- The pad that a rower sits on, on a carriage that rolls fore and aft. Users weigh up to 150 kg (1,470 N) and sit for half an hour at a time.
- It lies on a flat board, 200 mm long (fore and aft), 240 mm wide and 9 mm thick, with 20 mm corners.
- Four nut flanges, 19 mm across, stand 1.3 mm above the board, 45 mm before and behind its middle and 70 mm to either side.
- The thighs swing down over the front edge as the legs straighten; the pelvis rocks back at the end of each stroke.
- Sweat and cleaning spray; no seams that hold dirt.
- The board's edges must not be felt or seen from above.
- One per machine, 3,000 a year.

Sweat and the wish for no seams point to self-skinning foam, poured into a shut mould: pad and cover are one piece.

The pad is 262 x 316 mm, so it reaches 31 mm past the board at front and rear and 38 mm at the sides. The board sits in a 9 mm deep pocket, flush with the underside and with 0.5 mm round it, so foam covers all its edges. Four recesses, 21 mm across and 2.5 mm deep, clear the nut flanges.

The top follows the body. It dips to about 41 mm a little behind the middle, and rises to a ridge between the thighs at the front. Two hollows bring the front edge down to about 29 mm under each thigh, and one at the rear edge, down to about 31 mm, frees the tailbone; both heights are taken before the edges are rounded. At least 27 mm of foam stays above the board. Corners of 34 mm, a 10 mm rounded top edge and 1.5° of draft let it leave the mould. The hollows are about 14 mm deep at the front and rear edges, so cut after the rounding they would take it away, and leave a sharp edge under both thighs and at the tailbone. The rounding therefore comes after them. The hollows' rims on the top are rounded first, to 20 mm, so that the outer edge has no corners where it meets them, and its 10 mm rounding runs on down through each hollow and up again.

CAD program (CadQuery, mm):

```python
"""Seat."""

from math import radians, tan
import cadquery as cq

TRACK = 70  # from the middle to the nuts on either side
DRAFT = 0.6
SEAT_L = 262
SEAT_W = 316
SEAT_R = 34
SEAT_CROWN = {-140: (46, 46), -50: (41, 41), 40: (45, 41), 140: (59, 46)}  # x: height in the middle, at the sides
SEAT_BOARD, BOARD_R, SEAT_SCREW_X = (200, 240, 9), 20, 45
SIDES = (1, -1)  # left, right


def block(length, width, height, radius, taper):
    """A drafted block that narrows from z = 0 to z = height."""
    less = height * tan(radians(taper))
    low = cq.Sketch().rect(length, width).vertices().fillet(radius)
    high = cq.Sketch().rect(length - 2 * less, width - 2 * less).vertices().fillet(radius - less)
    return cq.Workplane("XY").placeSketch(low, high.moved(cq.Location((0, 0, height)))).loft(ruled=True)


x, y = SEAT_L / 2, SEAT_W / 2
sections = [
    cq.Workplane("YZ", origin=(at, 0, 0))
    .spline([(-y - 5, side), (-y / 2, side - 1), (0, middle), (y / 2, side - 1), (y + 5, side)])
    .lineTo(y + 5, 80)
    .lineTo(-y - 5, 80)
    .close()
    .val()
    for at, (middle, side) in SEAT_CROWN.items()
]
crown = cq.Workplane(obj=cq.Solid.makeLoft(sections))

seat = block(SEAT_L, SEAT_W, 70, SEAT_R, 1.5).cut(crown)
seat = seat.cut(cq.Workplane("XZ", origin=(-x - 10, 0, 181)).sphere(150))  # for the tailbone
for s in SIDES:
    seat = seat.cut(cq.Workplane("YZ", origin=(x + 27, s * 92, 130)).sphere(105))  # for the thighs
# The hollows' rims come first, and wider, so that the outer edge runs on smoothly through the hollows
rims = cq.selectors.BoxSelector((10 - x, -y, 0), (x - 10, y, 70))
top_edge = cq.selectors.BoxSelector((-x, -y, 26), (x, y, 70))  # above the middles of the upright edges
seat = seat.faces("%SPHERE").edges(rims).fillet(20)
seat = seat.faces("%PLANE or %CONE").edges(top_edge).fillet(10)
seat = seat.cut(block(SEAT_BOARD[0] + 1, SEAT_BOARD[1] + 1, SEAT_BOARD[2], BOARD_R, 1))
seat = seat.cut(
    cq.Workplane("XY", origin=(0, 0, SEAT_BOARD[2]))
    .rarray(2 * SEAT_SCREW_X, 2 * TRACK, 2, 2)
    .circle(21 / 2)
    .extrude(2.5, taper=DRAFT)
)

result = seat
```
